- Carries the rear axle of a small toy tricycle under a flat beech strip, 19 mm wide and 6 mm thick. Datum: the strip's underside, its centre line and its rear end.
- Axle: 2.0 mm steel wire, crosswise, 18.4 mm below the underside and 2.5 mm ahead of the rear end. It turns at about 53 rpm, dry.
- A loose spacer, 4.8 mm across, sits on the axle at each side. With the axle centred, their inner ends are 9.2 mm from the centre line. The axle needs 0.8 mm of end float in all.
- Fixing points: two 2 mm tapping screws, 7.5 mm ahead of the rear end and 3.5 mm either side of the centre line.
- A motor ends 10 mm ahead of the rear end; stay behind it. Its last 1 mm is only a round boss, 10 mm across, on the centre line and 11.7 mm below the underside.
- Load: 0.9 N, from wheels 28 mm either side of the centre.
- Indoor use. 50,000 a year.

Two bearings in line matter more here than strength, since 0.9 N is nothing for steel. I make one U from 0.8 mm DC01, stamped and bent, with both bearing holes pierced at the same station of the die. The U is 17.6 mm wide outside, which leaves 0.4 mm to each spacer.

The legs go down 20.9 mm and are 10 mm long, so the piece just fits between motor and strip end. That leaves no gap lengthwise, but the legs are 16 mm apart inside and clear the motor's boss by 3 mm each, so a motor set up to 1 mm too far back still doesn't touch. Each leg has two columns of four 2.2 mm holes at 5 mm pitch. The lowest rear pair carries the axle with 0.2 mm of play. The bottom corners are rounded at 2.5 mm about the hole centres, so at least 1.4 mm of metal stays all round the bearing. The top has four 2.2 mm holes, of which the front two take the screws. Nickel plating keeps the bare edges from rusting.

The model, in CadQuery:

```python
"""Axle bracket. A perforated strip bent to a U; its lowest rear holes are the axle's bearings.

The origin is on the wooden strip's underside and centre line, 5 mm ahead of its rear end; x runs to the rear, z up.
"""

import cadquery as cq

ROD_D = 2.0
PLAY = 0.2  # running fits
RUN_BORE = ROD_D + PLAY
DECK_W = 19.0
SCREW_D = 2.0
SHEET_T, SHEET_R = 0.8, 0.5
HOLE_PITCH, BRACKET_ROWS, FIRST_ROW = 5.0, 4, 3.4
BRACKET_L, BRACKET_W = 2 * HOLE_PITCH, 17.6
REAR_Z = -FIRST_ROW - (BRACKET_ROWS - 1) * HOLE_PITCH
BRACKET_H = HOLE_PITCH / 2 - REAR_Z
BRACKET_SCREW_Y = DECK_W / 2 - 3 * SCREW_D

inside = (
    cq.Workplane("XY", origin=(0, 0, -BRACKET_H))
    .box(BRACKET_L, BRACKET_W - 2 * SHEET_T, BRACKET_H - SHEET_T, centered=(True, True, False))
    .edges("|X and >Z")
    .fillet(SHEET_R)
)
side_holes = (
    cq.Workplane("XZ", origin=(0, 0, (REAR_Z - FIRST_ROW) / 2))
    .rarray(HOLE_PITCH, HOLE_PITCH, 2, BRACKET_ROWS)
    .circle(RUN_BORE / 2)
    .extrude(BRACKET_W, both=True)
)
bracket = (
    cq.Workplane("XY", origin=(0, 0, -BRACKET_H))
    .box(BRACKET_L, BRACKET_W, BRACKET_H, centered=(True, True, False))
    .edges("|X and >Z")
    .fillet(SHEET_R + SHEET_T)
    .cut(inside)
    .edges("|Y and <Z")
    .fillet(HOLE_PITCH / 2)
    .cut(side_holes)
    .faces(">Z")
    .workplane(origin=(0, 0, 0))
    .rarray(HOLE_PITCH, 2 * BRACKET_SCREW_Y, 2, 2)
    .hole(RUN_BORE, 2 * SHEET_T)
)

result = bracket
```
